Route clean nitrogen at 2 bar from a pressure regulator, low in a process module, to the gas controls in its upper cabinet. All joints are to be welded.

Origin: the regulator's outlet, which points up (z); x runs away from the hub. Connections:
- the draw flow controller's gland, tube 6.35 mm, at (-110, -496, 1327), entered along +y;
- the purge flow controller's gland, tube 6.35 mm, ending at (-110, -530, 1267) and pointing to -y;
- a saddle with two outlets for canister purging, on the first upright run, centred at z = 637, with openings toward -x at 617 and 657.

The line passes the deck at z = 417 through a 33 mm hole centred at (0, -6). The cabinet's right wall is at y = -561. Each controller passes up to 2 l/min at normal pressure. The gas reaches the wafer, so the bore must be smooth and free of pockets. 48 a year.

One continuous tube avoids joints, so I bend the whole run from 316L that comes electropolished inside. It has four bends of 22 mm radius: up through the deck, across to the right wall, forward, up past the purge controller, and into the draw controller. The draw gland's 6.35 mm tube is smaller than the line's 6.525 mm bore, so butted together the two ends would not touch. The bent tube therefore stops 10 mm before the gland, and a turned 316L reducer 10 mm long leads on, from 9.525 mm with a 6.525 mm bore to 6.35 mm with the gland's 4.55 mm bore. That leaves 4.5 mm of straight tube, too little for a welding head, so both butt welds of the reducer are made by hand, with argon in the bore.

The size follows from the branch. A 6.35 mm gland must join the side of the line. On a tube of the same size its weld would reach halfway round, over a hole as wide as the bore. A 9.525 mm tube with a 6.525 mm bore takes the weld, and the 4.5 mm hole under it, well within its width. Flow is no limit: 4 l/min at 3 bar absolute moves at about 0.7 m/s.

The purge gland joins the line directly, without a tee fitting. Put into a 6.4 mm hole, it would stand about 0.8 mm into the bore, with a slit all round. So the hole is 4.5 mm, and the gland's end is cut back, by up to 2.3 mm, to the curve of the tube's outside and welded onto it, right through the gland's wall. Two more 4.5 mm holes, 40 mm apart on the first upright run, feed the canister purging. A saddle welded over them only round its edge would shut in a slit that is open to both holes. I therefore ask the saddle's designer for two separate outlets at the same heights, each on a stub of 6.35 mm tube with a 4.55 mm bore, 10 mm of it bare for the torch. The stubs are set over their holes in the same way as the gland. All three holes are drilled after bending, when their direction is fixed.

CAD program (FreeCAD, mm):

```python
"""Nitrogen line."""

import FreeCAD as App
import Part
from FreeCAD import Vector
from math import sin, tan

TUBE_M = 38.1
FACE_SEAL_GLAND = 34
HALF_W = 328
SOLE_Z = 84
SOLE_T = 19.05
REAR_POST_X = 1803
LEFT_RAIL_Z = 596
MULLION_X = 1452
BAY_REGULATORS = [(-45, 160), (-45, 8)]
REGULATOR_PORT = (55, 13)
BULKHEAD_X = 1550
LINE_Z = {"draw": 1850, "dose A": 1850, "dose B": 1790, "purge": 1790}
CANISTER_X = {"dose A": 1420, "dose B": 1240}
MFC_Y = {"draw": -165, "purge": -199}
SOURCE_WAYS = {"dose A": (165, 1180), "dose B": (215, 1140), "air": (190, 1260)}  # y and z of the holes in the bulkhead
MFC_HALF = 62
MFC_AXIS = 12.7
NITROGEN_TUBE = (9.525, 22, 6.525)
NITROGEN_Y = -297.5
BRANCH_HOLE = 4.5  # the branches are set on over their holes
REDUCER = (10, 6.35, 4.55)  # length; outside and bore at the draw gland
SILL_Z = SOLE_Z + SOLE_T
MFC_X, MFC_END = BULKHEAD_X + MFC_AXIS, MFC_HALF + FACE_SEAL_GLAND
UTILITY_MID = ((MULLION_X + REAR_POST_X) / 2, (SILL_Z + LEFT_RAIL_Z) / 2)
NITROGEN_START = Vector(UTILITY_MID[0] - BAY_REGULATORS[0][0], HALF_W - TUBE_M - REGULATOR_PORT[0], UTILITY_MID[1] + BAY_REGULATORS[0][1] + REGULATOR_PORT[1])


def bent_path(points, radius):
    """Straights and tangent arcs through corner points."""
    edges = []
    start = points[0]
    for before, p, after in zip(points, points[1:], points[2:]):
        a, b = (before - p).normalize(), (after - p).normalize()
        half = a.getAngle(b) / 2
        arc_start = p + a * (radius / tan(half))
        arc_mid = p + (a + b).normalize() * (radius / sin(half) - radius)
        arc_end = p + b * (radius / tan(half))
        edges.append(Part.LineSegment(start, arc_start).toShape())
        edges.append(Part.Arc(arc_start, arc_mid, arc_end).toShape())
        start = arc_end
    edges.append(Part.LineSegment(start, points[-1]).toShape())
    return Part.Wire(edges)


def bent_rod(points, d, radius, bore):
    path = bent_path(points, radius)
    outside, inside = [
        path.makePipeShell([Part.Wire(Part.Circle(points[0], points[1] - points[0], size / 2).toShape())], True, False)
        for size in (d, bore)
    ]
    return outside.cut(inside)


def nitrogen_path():
    """From the regulator up through the deck, past the purge gas's flow controller to the reducer before the draw gas's."""
    x, y, _ = NITROGEN_START
    cross, top = LINE_Z["purge"] - 90, LINE_Z["draw"]
    points = [(x, y, _), (x, y, cross), (x, NITROGEN_Y, cross), (MFC_X, NITROGEN_Y, cross), (MFC_X, NITROGEN_Y, top), (MFC_X, MFC_Y["draw"] - MFC_END - REDUCER[0], top)]
    return [Vector(*p) - NITROGEN_START for p in points]


def nitrogen_branch():
    return Vector(MFC_X, NITROGEN_Y, LINE_Z["purge"]) - NITROGEN_START


def reducer(start):
    """From the tube's end along y to the draw gland."""
    length, d, bore = REDUCER
    outside, inside = [
        Part.makeCone(wide / 2, narrow / 2, length, start, Vector(0, 1, 0))
        for wide, narrow in ((NITROGEN_TUBE[0], d), (NITROGEN_TUBE[2], bore))
    ]
    return outside.cut(inside)


tube = bent_rod(nitrogen_path(), *NITROGEN_TUBE).fuse(reducer(nitrogen_path()[-1]))
holes = [Part.makeCylinder(BRANCH_HOLE / 2, 10, nitrogen_branch(), Vector(0, 1, 0))]
for gas in CANISTER_X:  # under the stubs of the purge outlets
    holes.append(Part.makeCylinder(BRANCH_HOLE / 2, 10, Vector(-10, 0, SOURCE_WAYS[gas][1] - NITROGEN_START.z), Vector(1, 0, 0)))

result = tube.cut(holes)
Part.show(result)
```
